- Closes the rear of a power supply's case above its circuit board, and lets out 4.4 l/s of warm air.
- Measured in mm from the case's underside (z), centreline (x) and rear face (y, forward).
- Between steel walls at x ±24.45, under a cover at z 39.2.
- The board runs out through the rear at z 4 to 5.6, x ±22.2. Its contacts are live, so keep at least 1 mm above it.
- Flush M2.5 screws, 3 long, pitch 0.45, come through both 0.8 mm walls at y 5.7, z 15 and 32.
- No opening for air may pass a 5 mm ball.
- Air speed through the openings should stay under 10 m/s.
- Quantity: 20,000 a year.

At 10 m/s the air needs at least 440 mm2. I punch 45 hexagons, 4.2 mm across flats, which open 687 mm2 and bring the speed down to 6.4 m/s. A 5 mm ball cannot pass. At a pitch of 5.1 mm the webs are 0.9 mm, more than the thickness of the sheet.

The piece is 0.8 mm galvanised steel, made in a progressive die. The plate ends at z 7.1, 1.5 mm above the board, so the board can lie in place before the grille is fitted. The side flanges run 9.6 mm forward and start at z 10. Each has two drawn collars, because the bare sheet would hold less than two turns of the M2.5 thread; the collar makes it 1.7 mm, nearly four turns. A third flange lies under the cover.

CAD program (CadQuery, mm):

```python
"""Rear grille. Here y runs rearward from the case's front, so the rear face is at y 288."""

import math
import cadquery as cq

WIDTH, HEIGHT, LENGTH = 50.5, 40, 288
T, BEND_R = 0.8, 0.8  # sheet, inner bend radius
ROOT = BEND_R + 1.5 * T  # a bend relief reaches so far from the outer corner
WALL_X = WIDTH / 2 - T
ROOF_Z = HEIGHT - T
SIDES = (-1, 1)
FLANGE, FLANGE_SCREW = 9.6, 5.7  # leg of each flange, and its screws from the plate's face
CASE_THREAD = 2.5
COLLAR = 0.9
GRILLE_SCREW_ZS = (15, 32)
GRILLE_VENT, GRILLE_PITCH, GRILLE_COUNT, GRILLE_Z = 4.2, 5.1, (9, 5), 7.1


def flange(corner, out, up, width, leg):
    """A leg folded up from the plate that runs out to this outer corner."""
    normal = cq.Vector(*out).cross(cq.Vector(*up))
    return (
        cq.Workplane(cq.Plane(origin=corner, xDir=out, normal=normal))
        .moveTo(-ROOT, 0)
        .lineTo(-BEND_R - T, 0)
        .tangentArcPoint((0, BEND_R + T), relative=False)
        .lineTo(0, leg)
        .lineTo(-T, leg)
        .lineTo(-T, BEND_R + T)
        .tangentArcPoint((-BEND_R - T, T), relative=False)
        .lineTo(-ROOT, T)
        .close()
        .extrude(width / 2, both=True)
    )


low, high = 10, ROOF_Z - ROOT  # ends of the side flanges
middle = (low + high) / 2

# A plate across the case, with a relief at each end of the side bends
grille = (
    cq.Workplane("XY", origin=(0, LENGTH - T / 2, GRILLE_Z))
    .box(2 * WALL_X, T, high - GRILLE_Z, centered=(True, True, False))
)
reliefs = (
    cq.Workplane("XY", origin=(0, LENGTH - T / 2, middle))
    .pushPoints([(side * WALL_X, 0) for side in SIDES])
    .box(2 * ROOT, T, high - low + 2 * T)
)
grille = grille.cut(reliefs)

# Side flanges with drawn and tapped collars
for side in SIDES:
    grille = grille.union(
        flange((side * WALL_X, LENGTH, middle), (side, 0, 0), (0, -1, 0), high - low, FLANGE)
    )
    screws = cq.Workplane("YZ", origin=(side * WALL_X, 0, 0)).pushPoints(
        [(LENGTH - FLANGE_SCREW, z) for z in GRILLE_SCREW_ZS]
    )
    grille = grille.union(screws.circle((CASE_THREAD + T) / 2).extrude(-side * (T + COLLAR)))
    grille = grille.cut(screws.circle(CASE_THREAD / 2).extrude(-side * (T + COLLAR)))

# Top flange
grille = grille.union(
    flange((0, LENGTH, ROOF_Z), (0, 0, 1), (0, -1, 0), 2 * (WALL_X - ROOT), FLANGE)
)

columns, rows = GRILLE_COUNT
vents = [((column - (columns - 1) / 2) * GRILLE_PITCH * math.sqrt(3) / 2, GRILLE_Z + 3.7 + (row + column % 2 / 2) * GRILLE_PITCH)
         for column in range(columns) for row in range(rows)]
grille = grille.cut(
    cq.Workplane("XZ", origin=(0, LENGTH, 0))
    .pushPoints(vents)
    .polygon(6, GRILLE_VENT / math.cos(math.pi / 6))
    .extrude(T)
)

result = grille
```
